- Three of these carry a drone's 50 litre spray tank, each on its own load cell.
- Datum: tank wall at the height of the cell's top; x along the wall, y up, z outward.
- Tank: HDPE, 3 mm thick, roughly flat for 30 mm upward. It can't be drilled here.
- Load cell: flat top at y 0, M6 screw at z 18. The screw clamps a sleeve, 9 mm across and 4 mm long, under a 20 mm washer; the lug itself must stay free to slide.
- The tank grows and varies in size: allow 2.5 mm of movement either way along z, and hold it along x.
- Load: a third of 55 kg at 1.9 g, or 340 N.
- 5 to 45 °C, concentrated pesticide.
- 9,000 a year.

Since the wall can't be drilled, the lug is welded on, and HDPE welds to HDPE. Hot-plate welding wants a broad flat back: here it is 4 mm thick, 30 mm high and about 100 mm wide.

The load acts 18 mm from the wall, a moment of 340 × 0.018 = 6.1 N m. Over the weld's 100 × 30 mm that is about 0.4 MPa in bending, low enough for a plastic that creeps.

The foot is 3.7 mm thick and reaches 32 mm out. Four gussets stiffen it; the inner two stand about 22 mm apart, so the 20 mm washer fits between them.

The hole is a slot 9.1 mm wide that lets the sleeve move 3 mm either way along z. Across it, 0.1 mm of play locates the tank. Three lugs facing different ways thus fix the tank without squeezing it, which would upset the load cells.

That holds only while the lugs slide. If the foot were as thick as the sleeve is long, 4 mm, the washer would clamp any foot that is moulded slightly thick. At 3.7 mm, the foot has 0.3 mm of play under the washer.

All faces draft upward, so the injection mould is a plain two-part one.

CAD program (build123d, mm):

```python
"""Tank lug. Hot-plate welded across the wall's flat, from shoulder to roof; z points away from the wall.
The foot lies on a load cell, and its slot takes up the tank's scatter and growth."""

from build123d import *

DRAFT = 1
TANK_LUG_REACH = 18
TANK_LUG_T = 4
LUG_FOOT_T = 3.7  # the sleeve is 4 long, so the foot slides under its washer
TANK_LUG_W, TANK_LUG_H, LUG_SLEEVE_D, LUG_PLAY = 100, 30, 9, 3


def both_sides(half):
    """An outline from its +x half."""
    return [*half, *((-x, y) for x, y in reversed(half))]


def outline(points, plane=Plane.XY):
    """A sketch of one polygon that faces along its plane's normal."""
    turning = sum(a[0] * b[1] - a[1] * b[0] for a, b in zip(points, [*points[1:], points[0]]))
    with BuildSketch(plane) as sketch:
        Polygon(*(points if turning > 0 else points[::-1]), align=None)
    return sketch.sketch


def pad(plane, u, v, height, draft=DRAFT, radius=0, mode=Mode.ADD):
    """A drafted rectangle between two values on each axis of a plane."""
    with BuildSketch(plane) as sketch:
        with Locations((sum(u) / 2, sum(v) / 2)):
            Rectangle(abs(u[1] - u[0]), abs(v[1] - v[0]))
        if radius:
            fillet(sketch.vertices(), radius)
    drafted(sketch.sketch, height, draft, mode)


def drafted(sketch, height, draft=DRAFT, mode=Mode.ADD):
    """Extrudes a sketch to either side, narrowing as it goes."""
    for face in sketch.faces():
        extrude(face if height > 0 else -face, abs(height), taper=draft, mode=mode)


half, toe = TANK_LUG_W / 2, TANK_LUG_REACH + 14
gusset = [(1, 1), (TANK_LUG_H - 1, 1), (TANK_LUG_H - 1, TANK_LUG_T - 1), (LUG_FOOT_T, toe - 1), (1, toe - 1)]
with BuildPart() as lug:
    pad(Plane.XZ, (-half - 1, half + 1), (0, TANK_LUG_T), -TANK_LUG_H, 0.55)
    pad(Plane.XZ, (-half - 0.2, half + 0.2), (0.5, toe + 0.2), -LUG_FOOT_T, 0)
    for x, _ in both_sides([(13, 0), (half - 6, 0)]):
        with BuildPart():
            pad(Plane.XZ, (x - 2, x + 2), (0, 40), -TANK_LUG_H)
            extrude(outline(gusset, Plane.YZ), half, both=True, mode=Mode.INTERSECT)
    pad(Plane.XZ, (-half, half), (-10, toe), -TANK_LUG_H - 2, DRAFT, 2, Mode.INTERSECT)
    with BuildSketch(Plane.XZ) as slot:
        with Locations((0, TANK_LUG_REACH)):
            SlotCenterToCenter(2 * LUG_PLAY, LUG_SLEEVE_D + 0.1, rotation=90)
    drafted(slot.sketch, -TANK_LUG_T, -DRAFT, Mode.SUBTRACT)

result = lug.part
```
